A single-use set of 4 mm tubes, mixing cup, chamber and valve is built on this tray. A user pushes it by a handle onto an upright deck. Tens of thousands a year, gamma-sterilised. Places (x,z) in mm from mid-width and the bench; d runs forward from the tray's back, the deck at d -33.
- Pegs, 5 mm: (-169,601), (107,601); shoulders at d 25.
- Deck spring: catches the handle's top edge at x -24 to 6, z 636, against a 10 N pull.
- Cup: 56 across, 54 deep, axis x -148, d 14, rim z 518. Its lid, 59.9 across, is glued into the tray.
- Chamber: axis x 76, d -10, held at z 517 and 535. It must sit most exactly.
- Stopcock, spigot 10.9: (-210,536).
- Pump: x -52, 62 wide, z 436 to 532 with its lid open, up to d 17.
- Cooler: (87,462), 126 x 44; a slider presses the tube in.
- Bubble sensor: x 126 to 154, z 504 to 560, up to d 12; the tube lies in its slot at z 522, d 8.
- Magnets: (-225,436), (194,440).

At tens of thousands a year, thrown away after one run, the tray is injection-moulded in HIPS, which is cheap and bears gamma rays. The walls are 2 thick with 1 degree of draft. A core hollows it from behind, and a rim 28 high stiffens it.

Its two tabs are 3 thick, 2 round the holes, and rest on the pegs' shoulders. The right hole is round, 5.3, because the chamber is only 31 away. The left one is a level slot, so shrinkage over the 276 between the pegs can't jam the tray.

A lip on the handle's top edge stiffens it and carries a barb for the deck's spring.

Behind, 16 slotted ribs hold the tubes. Those for 4 mm tube are 3.7 wide, so it stays put without glue. Two more ribs hold the chamber.

The pump's opening is 70 wide, 4 clear on each side, and runs up to z 534 to pass the open lid.

CAD program (build123d, mm):

```python
"""Tray, drawn lying on its back: the program's x, y and z are the brief's x, z and d.

Names ending in _Y, and the second figures of CUP, CHAMBER and DRAIN, are depths that run backward, with the tray's back at -108.
"""

from functools import cache
from math import cos, pi, radians, sin, tan
from build123d import *

TRAY_Y, TRAY_WALL, DRAFT, RIM_H, WING_H, BOX_H, CHANNEL_H = -108, 2, 1, 28, 32, 24, 14
TRAY = [(-267, 593, 6), (-267, 480, 6), (-249, 468, 6), (-249, 424, 8), (-203, 424, 4), (-185, 406, 4), (152, 406, 4), (169, 424, 4), (221, 424, 8), (221, 593, 6)]
TRAY_TOP, HANDLE, WINGS, TABS, TAB_Z = 593, (-90, 72, 585, 630), [(-267, -243), (199, 221)], (-169, 107), 601
TRAY_BOX = [(-29, 586, 3), (-29, 558, 6), (3, 536, 6), (3, 429, 5), (174, 429, 8), (174, 592, 5), (66, 592), (66, 586)]
AIR_HOLE = (-230, 482)
AIR_SLOT = (-233, 502)
RIM_NOTCHES = [*((x, TRAY_TOP) for x in (-207, -189, -140, 90, 191)), (-220, 424), (202, 424)]
PUMPS = [(-180, 321), (-52, 458), (180, 321)]
PUMP_EXIT = 8
TUBE = 4
TUBE_Y = -100
GRIP = 0.3
TAIL = (6.4, 3.2)
TAIL_X = (-255, 215)
CUP = (-148, -122, 518)
CUP_H = 54
HOOD_R = 32
VALVE = (-210, 536)
SENSOR = (140, 522)
COOLER = (87, 462)
COOLER_Y = -116
SLOT = (22, 151, 15)
PAD = (76, 552)
CHAMBER = (76, -98, 508)
BORE = 6.5
SADDLES = (9, 27)
LIP_Z, LIP_LEAD, LIP_BARB = HANDLE[3] + 6, 4, 3  # the lip on the handle's back edge: its crest, and its barb's length and depth
LIP = [(HANDLE[3] - TRAY_WALL, 0), (HANDLE[3] - TRAY_WALL, TRAY_WALL), (LIP_Z - TRAY_WALL, TRAY_WALL), (LIP_Z, 0), (LIP_Z - TRAY_WALL, -LIP_LEAD), (LIP_Z - LIP_BARB, -LIP_LEAD), (LIP_Z - LIP_BARB - 0.2, 0)]
X = Vector(1, 0, 0)
Y = Vector(0, 1, 0)
Z = Vector(0, 0, 1)
CUT = Mode.SUBTRACT


def path(points, radii, close=False):
    """Straight runs with a bend of the given radius at each corner."""
    edges, ends = [], []
    for k, (p, r) in enumerate(zip(points, radii)):
        a, b = (points[k - 1] - p).normalized(), (points[(k + 1) % len(points)] - p).normalized()
        if r <= 0 or not close and k in (0, len(points) - 1):
            ends.append((p, p))
            continue
        half = radians(a.get_angle(b)) / 2
        ends.append((p + a * (r / tan(half)), p + b * (r / tan(half))))
        edges.append(Edge.make_three_point_arc(ends[-1][0], p + (a + b).normalized() * (r / sin(half) - r), ends[-1][1]))
    runs = zip(ends, ends[1:] + ends[:1] * close)
    return Wire(edges + [Edge.make_line(a[1], b[0]) for a, b in runs if (a[1] - b[0]).length > 1e-6])


def outline(corners, inset=0):
    """A face from corners (u, v) or (u, v, radius), drawn in by inset."""
    if sum(a[0] * b[1] - a[1] * b[0] for a, b in zip(corners, corners[1:] + corners[:1])) < 0:
        corners = corners[::-1]
    given, points, radii = [Vector(c[0], c[1]) for c in corners], [], []
    for k, (p, c) in enumerate(zip(given, corners)):
        a, b = (p - given[k - 1]).normalized(), (given[(k + 1) % len(given)] - p).normalized()
        points.append(p + Z.cross(a + b) * (inset / (1 + a.dot(b))))
        radii.append(c[2] - inset * (1 if a.cross(b).Z > 0 else -1) if c[2:] else 0)
    return Face(path(points, radii, close=True))


def span(u0, u1, v0, v1, r=0):
    return [(u, v, r) if r else (u, v) for u, v in ((u0, v0), (u1, v0), (u1, v1), (u0, v1))]


def rect(w, h, r=0, about=(0, 0)):
    return span(about[0] - w / 2, about[0] + w / 2, about[1] - h / 2, about[1] + h / 2, r)


def both_sides(half):
    return half + [(-c[0], *c[1:]) for c in half[::-1]]


def prism(corners, start, end, plane=Plane.XY, mode=Mode.ADD, inset=0, taper=0):
    face = plane.offset(start).location * outline(corners, inset)
    extrude(face, abs(end - start), plane.z_dir * (1 if end > start else -1), taper=taper, mode=mode)


def rods(places, d, start, end, plane=Plane.XY, mode=Mode.ADD):
    add([Solid.make_cylinder(d / 2, abs(end - start), Plane(plane.from_local_coords((u, v, min(start, end))), z_dir=plane.z_dir)) for u, v in places], mode=mode)


def holes(places, d, start, end, plane=Plane.XY):
    rods(places, d, start, end, plane, CUT)


def slots(places, d, play, start, end, plane=Plane.XY):
    """Holes drawn out along the plane's x."""
    for place in places:
        prism(rect(d + play, d, d / 2, place), start, end, plane, CUT)


def hood(wall, mode):
    r, axis = HOOD_R - wall, TRAY_Y - CUP[1]
    with BuildPart() as p:
        lean = radians(DRAFT)
        prism(both_sides([(r / cos(lean) + axis * tan(lean), 0), (r * tan(pi / 4 - lean / 2), axis + r, r)]), -CUP[2] + 5, -CUP[2] - 60, Plane.XZ)
        prism(span(-50, 50, CUP[2] - 2 - 2 * wall, CUP[2] + 54 - wall), 0, 60, mode=Mode.INTERSECT, taper=DRAFT)
        fillet([e for e in p.edges() if e.center().Y > CUP[2] + 40 and e.center().Z > 1], 8 - wall)
    add(p.part.moved(Pos(CUP[0], 0)), mode=mode)


def wing(x0, x1):
    return span(x0, x1, 492, TRAY_TOP, 6)


CHANNEL = span(-10, 190, COOLER[1] - 26, COOLER[1] + 26)


@cache
def tray_form():
    """The tray as seen from the front, before it is hollowed from behind."""
    with BuildPart() as box:
        prism(TRAY_BOX, 0, BOX_H, taper=DRAFT)
        fillet(box.edges().group_by(Axis.Z)[-1], TRAY_WALL)
        prism(CHANNEL, BOX_H, CHANNEL_H, mode=CUT, inset=-2, taper=20)
    with BuildPart() as p:
        prism(TRAY, 0, RIM_H, taper=DRAFT)
        prism(TRAY, RIM_H, TRAY_WALL, mode=CUT, inset=TRAY_WALL, taper=DRAFT)
        prism(span(*HANDLE, 10), 0, RIM_H, taper=DRAFT)
        prism(LIP, HANDLE[0] + 5, HANDLE[1] - 5, Plane.YZ)  # stiffens the handle and catches behind the handle spring
        add(box.part)
        prism(span(*HANDLE, 10), RIM_H, 0, mode=CUT, inset=TRAY_WALL + 0.3, taper=DRAFT)
        for x0, x1 in WINGS:
            prism(wing(x0, x1), 0, WING_H, taper=DRAFT)
            holes([((x0 + x1) / 2, z) for z in (535, 550, 565)], 3.5, WING_H - 0.6, WING_H)
        for place in RIM_NOTCHES:
            prism(rect(4, 6, 0, place), RIM_H, RIM_H - 3, mode=CUT, taper=DRAFT)
        for x in TABS:
            prism([(x - 9, TRAY_TOP - 1.4), (x + 9, TRAY_TOP - 1.4), (x + 9, TAB_Z + 9, 7), (x - 9, TAB_Z + 9, 7)], 0, RIM_H, taper=DRAFT)
            prism(rect(8.5, 13, 3.5, (x, TAB_Z - 0.5)), RIM_H - 1, RIM_H, mode=CUT)
        hood(0, Mode.ADD)
        rods([PAD], 50, BOX_H, BOX_H + 0.4)
        prism(rect(40, 3, 0, (CUP[0], CUP[2] - CUP_H - 6)), 0, 32, taper=DRAFT)  # ledge under the cup
        prism(span(-112, -9, 424, 539, 16), 0, 5, taper=DRAFT)  # bead round the pump
        prism(span(-112, -9, 424, 539, 16), 5, TRAY_WALL, mode=CUT, inset=2, taper=DRAFT)
    return p.part


RISER_X, RUN_Z, TRANSFER_Z, AIR_Y, AIR_Z, DRAIN, RETURN_X = -190, 426, 440, -102, 589, (-4, -88), 163  # the tubes' runs behind the tray
FORKS = [*(((x, RUN_Z), X) for x in (-135, -170)), *(((RISER_X, z), Z) for z in (460, 515)), ((-131, TRANSFER_Z), X), ((-8, PUMPS[1][1] + PUMP_EXIT), X),
         ((RETURN_X, 503), Z, TUBE, COOLER_Y, BOX_H - TRAY_WALL), ((DRAIN[0], 440), Z, TUBE, DRAIN[1]),
         *(((AIR_HOLE[0], z), Z, TUBE, AIR_Y) for z in (510, 565)), *(((x, AIR_Z), X, TUBE, AIR_Y) for x in (-195, -110)),
         *(((x, z), Z, TAIL[0]) for x in TAIL_X for z in (484, 493))]


def fork(place, along, d=TUBE, y=TUBE_Y, root=0):
    """A rib behind the tray with a slot that grips a tube running along the brief's x (X) or z (Z)."""
    axis, frame = TRAY_Y - y, Plane((*place, 0), Y if along == X else X, Z)
    prism(rect(d + 3.8, 1.4), root, axis - d / 2 - 1, frame, taper=0.5)
    prism(rect(d - GRIP, 20, (d - GRIP) / 2, (0, axis + d / 2 - 10)), -1, 1, Plane(frame.origin, frame.x_dir, -frame.y_dir), CUT)


x, z = PUMPS[1]
with BuildPart() as box:
    prism(TRAY_BOX, 0, BOX_H - TRAY_WALL, inset=TRAY_WALL, taper=DRAFT)
    prism(CHANNEL, BOX_H, CHANNEL_H - TRAY_WALL, mode=CUT, inset=-2 - TRAY_WALL, taper=20)
with BuildPart() as p:
    add(tray_form())
    add(box.part, mode=CUT)
    hood(TRAY_WALL, CUT)
    for x0, x1 in WINGS:
        prism(wing(x0, x1), 0, WING_H - TRAY_WALL, mode=CUT, inset=TRAY_WALL, taper=DRAFT)
    for tab in TABS:
        prism(span(tab - 12, tab + 12, TRAY_TOP, TAB_Z + 12), 0, RIM_H - 3, mode=CUT, taper=DRAFT)
    slots([(TABS[0], TAB_Z - 0.1)], 5.3, 2.4, RIM_H - 3, RIM_H)  # both pegs set the height, and the right one alone the side
    holes([(TABS[1], TAB_Z - 0.1)], 5.3, RIM_H - 3, RIM_H)
    floor_openings = [span(x - 35, x + 35, z - 28, z + 76, 12), span(x - 54, x, z - 12, z + 32, 6), span(CUP[0] - 29.5, CUP[0] + 29.5, CUP[2] - CUP_H - 3, CUP[2], 2), rect(9, 30, 3, (CUP[0], CUP[2] - CUP_H - 14))]
    for opening in (*floor_openings, rect(16, 3, 1.5, AIR_SLOT)):
        prism(opening, 0, TRAY_WALL, mode=CUT)
    prism(rect(9, 6, 0, (CUP[0], CUP[2] - CUP_H - 6)), TRAY_WALL, 20, mode=CUT, taper=DRAFT)
    holes([VALVE], 11, 0, TRAY_WALL)
    holes([AIR_HOLE], 8, 0, TRAY_WALL)
    for opening in (span(SLOT[0], SLOT[1], COOLER[1] - SLOT[2], COOLER[1] + SLOT[2]), span(11, 169, COOLER[1] - 12, COOLER[1] + 12, 7)):
        prism(opening, CHANNEL_H - TRAY_WALL, CHANNEL_H, mode=CUT)
    for z0, z1 in ((501, SENSOR[1] - 3), (SENSOR[1] + 3, 564)):
        prism(span(SENSOR[0] - 16, SENSOR[0] + 16, z0, z1, 3), BOX_H - TRAY_WALL, BOX_H, mode=CUT)
    with BuildSketch(Plane.XY.offset(BOX_H - TRAY_WALL)):
        with Locations(PAD):
            with PolarLocations(21, 4, 45):
                RectangleRounded(5, 14, 1.5)
    extrude(amount=TRAY_WALL + 0.4, mode=CUT)
    prism(rect(26, 1.5, 0, SENSOR), BOX_H - TRAY_WALL, TRAY_Y - COOLER_Y + TUBE / 2, taper=0.5)  # seats the tube in the sensor
    for saddle in SADDLES:  # hold the chamber
        prism(rect(16, 1.7, 0, (CHAMBER[0], CHAMBER[2] + saddle)), BOX_H - TRAY_WALL, TRAY_Y - CHAMBER[1] + 1.5, taper=0.5)
    holes([(CHAMBER[0], TRAY_Y - CHAMBER[1])], BORE + 4.1, -CHAMBER[2] - 30, -CHAMBER[2] - 8, Plane.XZ)
    for args in FORKS:
        fork(*args)

result = p.part
```
